In an air gripper the piston rod pulls two finger levers through rollers on one cross pin. Design that pin.

- Datum: the rod's axis. The rod is 7.92 mm in diameter, with a slot 4.6 mm wide across its tip.
- The pin crosses the slot through 3 mm H7 holes in both walls. On one side the rod has a flat-bottomed recess 4.2 mm in diameter, its floor 3.5 mm from the axis.
- Two hardened rollers, each 2.2 mm long with a 3 mm H7 bore, turn on the pin side by side in the slot.
- Each roller carries up to 45 N, both in the same direction, reversing at 180 cycles a minute.
- The pin is fitted after the rod has passed through its front piston, and must come out again with hand tools.
- A 17 mm bore surrounds the rod.
- Greased for life. 3,000 a year.

With 45 N on each roller and about 2 mm from roller to wall, the pin bends at 90 N mm / 2.57 mm³ = 35 MPa. Strength is no concern, but the rollers turn directly on it, so it is C45, turned, hardened and ground to 2.97 mm. That gives 0.03 mm of play.

A head 4 mm across and 0.5 mm thick sits in the recess and fixes one end. A bought E-ring holds the other and comes off with a small tool. Its groove is 2.3 mm in diameter and 0.7 mm wide for a 0.6 mm ring. The groove starts 7.45 mm under the head, right at the rod's far side, so the pin can barely shift.

Beyond the groove 1.2 mm of pin, chamfered at its end, backs the ring. The pin's end lies 5.85 mm from the rod's axis, well inside the 8.5 mm radius of the bore.

The part in FreeCAD (millimetres):

```python
"""Centre pin 16."""

import FreeCAD as App
import Part
from FreeCAD import Vector

# rollers
pin_d = 3
pin_head = (4, 0.5)
e_ring = (2.3, 6, 0.6)  # DIN 6799: groove, outside, thickness
# pistons
rod = 8

MOUTH = 0.3  # chamfer of holes, slots, ends and finger edges
RUN_PLAY = 0.03
SIDE_PLAY = 0.1
PIN_END = 1.2


def ring(inner, outer, z, width):
    """A plain ring or groove about Z."""
    base = Vector(0, 0, z)
    return Part.makeCylinder(outer / 2, width, base).cut(Part.makeCylinder(inner / 2, width, base))


def centre_pin_sizes():
    """Z of the E-ring's groove and of the pin's end, from under its head."""
    groove = pin_head[1] - rod - e_ring[2] - SIDE_PLAY / 2
    return groove, groove - PIN_END


groove, end = centre_pin_sizes()
radius = (pin_d - RUN_PLAY) / 2

tip = Part.makeCone(radius - MOUTH, radius, MOUTH, Vector(0, 0, end))
shank = Part.makeCylinder(radius, -end - MOUTH, Vector(0, 0, end + MOUTH))
head = Part.makeCylinder(pin_head[0] / 2, pin_head[1])
part = shank.multiFuse([tip, head])
part = part.cut(ring(e_ring[0], pin_d, groove, e_ring[2] + SIDE_PLAY))

result = part.removeSplitter()
Part.show(result)
```
